Under a robotic mower a service socket is reached through a mouth of 5.5 × 13 mm in 2 mm of plastic, and this cap closes that mouth against mud, wet clippings and hose water. Round the mouth lies a flat seat of 20 × 40 mm, sunk 1 mm into the floor; the socket begins directly behind the 2 mm wall, and the ground is 70 mm below. A technician pulls the cap out with a fingernail and pushes it back by hand, a few times in the mower's life, and 30,000 are needed a year.

The cap has to hold by itself and still come out by hand, so it is a soft moulding in TPE that needs no screw or catch. Its plug is 6.1 × 13.6 mm, which is 0.6 mm over the mouth each way, and that squeeze both seals and holds. The plug is 2 mm high, as deep as the wall, and so stops short of pushing on the socket.

A plate of 14 × 34 mm, 2 mm thick, covers the seat round the mouth by at least 4 mm. It leaves 3 mm of the sunk seat free on every side, where a fingernail gets under the edge. A pad raised by 0.5 mm stiffens the plate's middle. All faces draw straight from a two-plate mould that parts at the sealing face, so no step crosses it.

CAD program (FreeCAD, mm):

```python
"""Service cap."""

import math
import FreeCAD as App
import Part
from FreeCAD import Vector

USB_MOUTH = (5.5, 13)
USB_CAP = (14, 34)


def slope(degrees):
    return math.tan(math.radians(degrees))


def outline(size, r, z=0, inset=0):
    """The closed wire of a centred rectangle with corner radius r, moved inward by inset."""
    x, y = size[0] / 2 - r, size[1] / 2 - r
    r = r - inset
    up = Vector(0, 0, 1)
    arcs = [
        Part.makeCircle(r, Vector(x, y, z), up, 0, 90),
        Part.makeCircle(r, Vector(-x, y, z), up, 90, 180),
        Part.makeCircle(r, Vector(-x, -y, z), up, 180, 270),
        Part.makeCircle(r, Vector(x, -y, z), up, 270, 360),
    ]
    edges = []
    for arc, following in zip(arcs, arcs[1:] + arcs[:1]):
        edges.append(arc)
        edges.append(Part.makeLine(arc.valueAt(arc.LastParameter), following.valueAt(following.FirstParameter)))
    return Part.Wire(edges)


def slab(size, r, z0, z1, inset, draft):
    """A drafted extrusion that narrows from z0 to z1."""
    return Part.makeLoft([outline(size, r, z0, inset), outline(size, r, z1, inset + abs(z1 - z0) * slope(draft))], True, True)


cap = slab(USB_CAP, 6.9, 0, -2, 0, 4)
cap = cap.fuse(slab(USB_CAP, 6.9, -1.5, -2.5, 2.5, 10))
cap = cap.fuse(slab(USB_MOUTH, 0.5, 0, 2, -0.3, 0))

result = cap.removeSplitter()
Part.show(result)
```
